A potentiometer on the outer side of an exoskeleton's knee must read the shank's angle, but the shank lies on the inner side. The link between them passes through the hollow knee axle. Heights in mm from its seat on the shank.
- Seat: flat, 11 across, with a ledge 2 high whose face stands 2.74 from the axis. An M3 countersunk screw comes up through the seat and reaches 7.8 into the part.
- Axle: fixed, bore 12, from 0.2 to 36.
- Circuit board: 5 mm hole, from 36 to 37.2.
- Potentiometer's rotor: 4 mm hole with a flat 1.5 from the axis, from 37.4 to 39.3.
- Cover's inside: at 41.
- It turns through 105°, up to 180°/s, with hardly any torque. There must be no backlash at the rotor.
- Twenty a year.

With hardly any torque to carry, the choice falls on acetal: it turns cleanly, slides dry in the aluminium axle and is springy enough for the tip.

The shaft is 40 mm long and ends 1 mm short of the cover. Most of it is 7 mm across and touches nothing. A journal 11.9 across, from 26 to 29, runs in the axle's bore, so that the tip runs true in the potentiometer however the foot sits.

Backlash is removed at the tip. It is 4.04 mm across, slightly more than the rotor's hole, with its flat at 1.54 instead of 1.5. A slit 0.6 wide and 6 deep lets it close a little and spring against the rotor.

At the foot a second flat, 2.7 from the axis, keys the shaft to the ledge, and an M3 thread 9 deep holds it down. Both flats are milled in one set-up, so that they lie in line and the angle's zero carries over.

The model, in FreeCAD:

```python
"""Sensor shaft."""

import FreeCAD as App
import Part
from FreeCAD import Vector

AXLE_BORE = 12
SHAFT_D, SHAFT_LEN, SHAFT_TAP_DEPTH = 7, 40, 9
SHAFT_JOURNAL, JOURNAL_PLAY = (26, 29), 0.1
SHAFT_TIP_D, SHAFT_CHAMFER = 4.04, 0.3  # the slit tip is a little too large, and springs against the rotor's flat
SHAFT_FLAT, SHAFT_KEY, SHAFT_FLAT_LEN = 1.54, 2.7, 5
SHAFT_SLIT, SHAFT_SLIT_LEN, SHAFT_SLIT_X = 0.6, 6, -0.2
M3, M3_CORE, TAP_ROOM = 3, 2.5, 1.5  # a blind hole is drilled so much deeper than it is tapped

low, high = SHAFT_JOURNAL
shaft_r, tip_r = SHAFT_D / 2, SHAFT_TIP_D / 2
journal_r = (AXLE_BORE - JOURNAL_PLAY) / 2  # the journal runs in the axle, so that the tip runs true in the potentiometer
profile = Part.makePolygon([
    Vector(0, 0, 0),
    Vector(shaft_r - SHAFT_CHAMFER, 0, 0),
    Vector(shaft_r, 0, SHAFT_CHAMFER),
    Vector(shaft_r, 0, low),
    Vector(journal_r, 0, low),
    Vector(journal_r, 0, high - SHAFT_CHAMFER),
    Vector(journal_r - SHAFT_CHAMFER, 0, high),
    Vector(tip_r, 0, high),
    Vector(tip_r, 0, SHAFT_LEN - SHAFT_CHAMFER),
    Vector(tip_r - SHAFT_CHAMFER, 0, SHAFT_LEN),
    Vector(0, 0, SHAFT_LEN),
    Vector(0, 0, 0),
])
shaft = Part.Face(profile).revolve(Vector(0, 0, 0), Vector(0, 0, 1), 360)

# the tip fits the potentiometer's 4 mm hole with its flat
flat = Part.makeBox(SHAFT_D, SHAFT_D, SHAFT_FLAT_LEN, Vector(SHAFT_FLAT, -SHAFT_D / 2, SHAFT_LEN - SHAFT_FLAT_LEN))
slit = Part.makeBox(SHAFT_SLIT, SHAFT_D, SHAFT_SLIT_LEN,
                    Vector(SHAFT_SLIT_X - SHAFT_SLIT / 2, -SHAFT_D / 2, SHAFT_LEN - SHAFT_SLIT_LEN))
# this flat keys it to the shank
key = Part.makeBox(SHAFT_D, SHAFT_D, SHAFT_FLAT_LEN, Vector(SHAFT_KEY, -SHAFT_D / 2, 0))
thread = Part.makeCylinder(M3 / 2, SHAFT_TAP_DEPTH)
core = Part.makeCylinder(M3_CORE / 2, SHAFT_TAP_DEPTH + TAP_ROOM)
for tool in (flat, slit, key, thread, core):
    shaft = shaft.cut(tool)

result = shaft.removeSplitter()
Part.show(result)
```
